- Closes one corner of a welded deck frame, where a side tube ends short of the deck's end face.
- Datum: the sharp corner where side face and end face would meet.
- Both tubes are 152 x 152 mm with 12 mm corner radii. The side tube, wall 5 mm, stops 69 mm before the end face. The end tube stops 152 mm from the side face, flush with the end face.
- The corner is to be cut back at 45° over 70 mm.
- Separate plates close the top and bottom, but for a slot beside the end tube in each, about 12 mm wide and 65 mm long.
- No payload passes here, only knocks.
- The side tube must stay vented.
- Dry hall. Yearly number: 160.

One bent plate can close both the end face and the slanted corner, without a weld on the visible edge. It is 4 mm S355, laser-cut and bent once by 45° with a 4 mm inside radius; it is welded to the end tube and to the top and bottom plates.

The flat part starts at the end tube, 152 mm from the side face, and lies flush with the end face. The bend lies 70 mm from the corner. The slanted part then runs about 93 mm to the side tube's end.

The plate is 152 mm high like the tubes, and its four outer corners are rounded to 12 mm, so the outline runs on from theirs. A notch 60 mm high and 6 mm deep in the slanted edge leaves an opening to the side tube, which vents it.

CAD program (build123d, mm):

```python
"""Deck nose. Closes a side tube's end and cuts its corner back; x and y point out from the corner."""

import math
from build123d import *

TUBE = 152
TUBE_R = 12
NOSE_CUT, NOSE_T, NOSE_R, NOSE_SHORT, NOSE_VENT = 70, 4, 4, 4, (60, 6)


def folded(plane, points, thickness, radius):
    """The section of a bent sheet, from its middle line and inside radius."""
    with BuildSketch(plane) as section:
        with BuildLine():
            FilletPolyline(*points, radius=radius + thickness / 2)
        trace(line_width=thickness)
    return section.sketch


shift, skew = NOSE_T / 2 * math.tan(math.radians(22.5)), NOSE_T / 2 * math.sqrt(0.5)
edge = (-NOSE_SHORT, NOSE_SHORT - NOSE_CUT)
with BuildPart() as nose:
    extrude(folded(Plane.XY, [(-TUBE, -NOSE_T / 2), (-NOSE_CUT - shift, -NOSE_T / 2), (edge[0] - skew, edge[1] - skew)], NOSE_T, NOSE_R), TUBE / 2, both=True)
    across = nose.edges().filter_by(GeomType.LINE).filter_by(lambda e: abs(e.length - NOSE_T) < 0.01).group_by(Axis.X)
    fillet(across[0] + across[-1], TUBE_R)
    with Locations(Pos(*edge) * Rot(0, 0, -45)):
        Box(2 * NOSE_VENT[1], 4 * NOSE_T, NOSE_VENT[0], mode=Mode.SUBTRACT)  # vents the tube

result = nose.part
```
